Two optical barrels leave the screened shell of a 10 Gbit/s-per-lane module through one cross groove, and the gap round them has to be closed electrically.

- Groove: 11.3 mm wide; 5.6 mm from its floor to the lid that closes it.
- Barrels: Ø2.9 mm, 6.25 mm apart, centred in the groove's width and 2.8 mm above its floor.
- Along the barrels there is 1.1 mm between the groove's front wall and the barrels' Ø4.2 flanges. Round the flanges the groove runs on for another 0.8 mm.
- It is pushed over the barrels before they are lowered into the groove, and the lid goes on last.
- It must keep contact from 0 to 70 °C without loading the optics much.
- 100,000 a year.

The seal has to touch floor, lid, sides and barrels at once, so I use a soft conductive silicone sheet squeezed on its edges. A flat shape with two holes is cut by a steel-rule die, which is cheap and needs no mould.

It is 1.0 mm thick, so it drops in front of the flanges with 0.1 mm to spare. At 6.3 mm high it is squeezed 0.7 mm by the lid, or 11%. The rubber this displaces can bulge into the free groove round the flanges. The width is 11.6 mm, only 0.3 over the groove, so that it can still be lowered in by hand; the side contact is therefore light, about 3%, and is the first place to look if the emissions test finds a leak.

The holes are 2.8 mm, 0.1 under the barrels, and grip them lightly. Corners are rounded 0.5 mm.

CAD program (CadQuery, mm):

```python
"""EMI gasket, lying flat: x runs across the groove, y up from the barrels' axes, z along the barrels.

The origin is midway between the barrels. SEAM_Z (the lid) and AXIS_Z (the barrels) are heights
in the module, counted from 1.7 below the groove's floor.
"""

import cadquery as cq

SEAM_Z = 7.3
PORT_PITCH = 6.25
AXIS_Z = 4.5
PORT_YS = (-PORT_PITCH / 2, PORT_PITCH / 2)
BARREL_D = 2.9
GROOVE_W = 11.3
GROOVE_H = 2 * (SEAM_Z - AXIS_Z)
GASKET_T, GASKET_W, GASKET_H, GASKET_HOLE = 1, GROOVE_W + 0.3, GROOVE_H + 0.7, BARREL_D - 0.1  # squeezed on edge, all round
PAD_R = 0.5

gasket = (
    cq.Workplane("XY")
    .box(GASKET_W, GASKET_H, GASKET_T, centered=(True, True, False))
    .edges("|Z")
    .fillet(PAD_R)
    .faces(">Z")
    .workplane(origin=(0, 0, GASKET_T))
    .pushPoints([(y, 0) for y in PORT_YS])
    .hole(GASKET_HOLE)
)

result = gasket
```
